This insulator carries three power terminals of a motor drive above an earthed steel plate. Three stand side by side at 129 mm pitch; 6,000 a year.

Datum: the middle of its place, on the steel plate.

- Copper bars, 25 × 4 mm, lie with their underside at height 20. Their M10 bolts are at x -43, 0 and 43, y -3.
- The bolts are tightened from the front to about 30 N m, with no access behind. A bolt may reach 16 mm below the bar.
- Each bar is also held by a 4.2 mm thread-forming screw at y 21, reaching 9 mm below it.
- Bolts and screws are live, up to 800 V between poles. Above the bar, lug, washers and head stand up to 19 mm high, and washers are 30 mm wide.
- The plate offers M5 threads at (21.5, -38) and (-21.5, 38).
- On the plate, other parts begin at y 48. Circuit boards carried on the bars begin at y 39, from height 34 up.
- Warm cabinet air; the material must not feed a flame.

Tightening and insulation pull the same way here, toward a stiff plastic with closed pockets. Glass-filled, flame-retardant PBT is moulded as an open-bottomed box, 128.6 × 62 × 20 mm, with 2.5 mm walls and 1° draft.

Each M10 nut drops into a hexagon 16.4 mm across and can't turn. The bore below it is 17.5 mm deep from the roof, which clears a bolt end at 16, and 2.5 mm of plastic closes it from the earthed plate. The pilot holes for the 4.2 mm screws are blind too.

Ribs 2 mm thick run from the nut pockets to the walls and carry the torque outward. Two ears on a diagonal, 87 mm apart, then hold it with 30 / 0.087 = 340 N each.

Barriers 24 mm high stand between the poles and at the ends. They overtop bar and bolt stack, 4 + 19 = 23 mm. Inside corners are blended 0.7 mm, since glass-filled plastic cracks from sharp ones.

The model, in FreeCAD:

```python
"""Terminal block."""

import math

import FreeCAD as App
import Part
from FreeCAD import Vector


def grid(xs, ys):
    return [(x, y) for y in ys for x in xs]


def pair(half):
    return (-half, half)


def row(count, pitch, middle=0):
    return [middle + (k - (count - 1) / 2) * pitch for k in range(count)]


def around(centres, offsets):
    return [(x + u, y + v) for x, y in centres for u, v in offsets]


def diagonal(x, y):
    return [(x, y), (-x, -y)]


CLEAR = {2.2: 2.4, 2.5: 2.8, 2.9: 3.2, 3: 3.4, 4: 4.5, 4.2: 4.5, 5: 5.5, 6: 6.6, 8: 9, 10: 11}
HEXAGON = {4: (7, 3.2), 5: (8, 4.7), 6: (10, 5.2), 8: (13, 6.8), 10: (16, 8.4)}  # across flats, nut's height
DRAFT = 1
POLE_PITCH = 43
BLOCK, BLOCK_H, BLOCK_WALL, BARRIER_H, BLOCK_EAR_T = (3 * POLE_PITCH - 0.4, 62), 20, 2.5, 24, 3.5
BLOCK_EAR, BLOCK_RIB, BLOCK_ROOT_R, BARRIER, BARRIER_END_X, NUT_PLAY = (14, 19), 2, 0.7, (BLOCK_WALL, 58), 61.8, 0.4
BLOCK_POLE_Y = -3  # the block reaches further above its terminals, for the pole screws
BLOCK_POLES, BLOCK_EARS = grid(row(3, POLE_PITCH), [BLOCK_POLE_Y]), diagonal(POLE_PITCH / 2, -38)
POLE_SCREW_Y, POLE_PILOT_DEPTH, POLE_BOSS = 24, 10, 8.5  # holds a bar on the block, beyond the palm of a 150 mm2 lug
PILOT = {2.2: 1.8, 2.9: 2.4, 4.2: 3.4}
UP = Vector(0, 0, 1)


def standing(solid, z0, z1, points):
    """Copies of a solid, from z0 toward z1."""
    if z1 < z0:
        solid = solid.rotated(Vector(), Vector(1, 0, 0), 180)
    return [solid.translated(Vector(x, y, z0)) for x, y in points]


def narrowing(high, draft):
    return high * math.tan(math.radians(draft))


def frustum(lower, upper):
    """A solid with flat sides between two like polygons."""
    faces = [Part.Face(Part.makePolygon(points + points[:1])) for points in (lower, upper)]
    for k in range(len(lower)):
        a, b, c, d = lower[k - 1], lower[k], upper[k], upper[k - 1]
        faces.append(Part.Face(Part.makePolygon([a, b, c, d, a])))
    return Part.makeSolid(Part.makeShell(faces))


def rounded_frustum(size, r, high, inset):
    """A rounded rectangle's solid, with flat sides and conical corners."""
    x, y = size[0] / 2 - r, size[1] / 2 - r
    centres = [Vector(x, y, 0), Vector(-x, y, 0), Vector(-x, -y, 0), Vector(x, -y, 0)]
    normals = [Vector(0, 1, 0), Vector(-1, 0, 0), Vector(0, -1, 0), Vector(1, 0, 0)]
    faces = []
    for k in range(4):
        start, end = centres[k], centres[(k + 1) % 4]
        corner = Part.makeCone(r, r - inset, high, start, UP, 90).rotated(start, UP, 90 * k)
        faces += [face for face in corner.Faces if isinstance(face.Surface, Part.Cone)]
        low, top = normals[k] * r, normals[k] * (r - inset) + UP * high
        faces.append(Part.Face(Part.makePolygon([start + low, end + low, end + top, start + top, start + low])))
    for z in (0, high):
        rim = [edge for face in faces for edge in face.Edges if abs(edge.CenterOfMass.z - z) < 1e-4]
        faces.append(Part.Face(Part.Wire(rim)))
    return Part.makeSolid(Part.makeShell(faces))


def rectangle(x, y, z):
    return [Vector(x, y, z), Vector(-x, y, z), Vector(-x, -y, z), Vector(x, -y, z)]


def pad(size, z0, z1, points=((0, 0),), r=0, draft=DRAFT):
    high = abs(z1 - z0)
    inset = narrowing(high, draft)
    if r:
        solid = rounded_frustum(size, r, high, inset)
    else:
        x, y = size[0] / 2, size[1] / 2
        solid = frustum(rectangle(x, y, 0), rectangle(x - inset, y - inset, high))
    return standing(solid, z0, z1, points)


def blend(moulding, r):
    """In a moulding: rounds its sharp inside corners."""
    corners = []
    for edge in moulding.Edges:
        faces = moulding.ancestorsOfType(edge, Part.Face)
        if len(faces) == 2:
            middle = edge.valueAt((edge.FirstParameter + edge.LastParameter) / 2)
            a, b = (face.normalAt(*face.Surface.parameter(middle)) for face in faces)
            # beside an inside corner, a step out of one face and into the other stays in the material
            if math.degrees(a.getAngle(b)) > 50 and moulding.isInside(middle + (a - b) * 0.01, 1e-6, False):
                corners.append(edge)
    return moulding.makeFillet(r, corners)


def boss(d, z0, z1, points=((0, 0),), draft=DRAFT):
    high = abs(z1 - z0)
    cone = Part.makeCone(d / 2, d / 2 - narrowing(high, draft), high)
    return standing(cone.rotated(Vector(), UP, 90), z0, z1, points)  # the seam lies along y, within the ribs


def hexagon(flats, z0, z1, points=((0, 0),), draft=DRAFT):
    high = abs(z1 - z0)

    def outline(apothem, z):
        r = apothem / math.cos(math.radians(30))
        return [Vector(r * math.cos(math.radians(60 * k)), r * math.sin(math.radians(60 * k)), z) for k in range(6)]

    solid = frustum(outline(flats / 2, 0), outline(flats / 2 - narrowing(high, draft), high))
    return standing(solid, z0, z1, points)


def grown(size, by):
    return (size[0] + 2 * by, size[1] + 2 * by)


def make_terminal_block():
    ceiling, (flats, nut_h) = BLOCK_H - BLOCK_WALL, HEXAGON[10]
    walls, (long, wide) = grid(pair(POLE_PITCH / 2), [0]), grown(BLOCK, -BLOCK_WALL / 2)
    screws = around(BLOCK_POLES, [(0, POLE_SCREW_Y)])

    block = pad(BLOCK, 0, BLOCK_H, r=1.5)[0]
    block = block.fuse(pad(BLOCK_EAR, 0, BLOCK_EAR_T, BLOCK_EARS, r=1.5)).removeSplitter()
    block = block.cut(pad(grown(BLOCK, -BLOCK_WALL), 0, ceiling, r=1.5))

    for added in (
        pad((BLOCK_RIB, wide), ceiling, 0, walls, draft=DRAFT / 2),
        pad((BLOCK_RIB, wide), ceiling, BLOCK_WALL, [(x, 0) for x, _ in BLOCK_POLES], draft=DRAFT / 2),  # ribs take the bolts' tightening torque
        pad((long, BLOCK_RIB), ceiling, BLOCK_WALL, [(0, BLOCK_POLE_Y)], draft=DRAFT / 2),
        hexagon(flats + NUT_PLAY + 2 * BLOCK_WALL, ceiling, ceiling - nut_h, BLOCK_POLES),
        boss(CLEAR[10] + 2 * BLOCK_WALL, ceiling, 0, BLOCK_POLES),
        boss(POLE_BOSS, ceiling, ceiling - POLE_PILOT_DEPTH, screws),
        pad(BARRIER, BLOCK_H, BLOCK_H + BARRIER_H, walls + grid(pair(BARRIER_END_X), [0]), r=1),
    ):
        block = block.fuse(added).removeSplitter()

    block = block.cut(hexagon(flats + NUT_PLAY, BLOCK_H, BLOCK_H - nut_h, BLOCK_POLES, DRAFT / 2))  # ISO 4032 M10, captive under the bar
    block = block.cut(boss(CLEAR[10] + NUT_PLAY, BLOCK_H, BLOCK_WALL, BLOCK_POLES, DRAFT / 2))
    block = block.cut(boss(PILOT[4.2], BLOCK_H, BLOCK_H - POLE_PILOT_DEPTH, screws, DRAFT / 2))  # blind, since the screws are live
    block = blend(block.Solids[0], BLOCK_ROOT_R)
    return block.cut(boss(CLEAR[5], BLOCK_EAR_T, 0, BLOCK_EARS))


result = make_terminal_block()
Part.show(result)
```
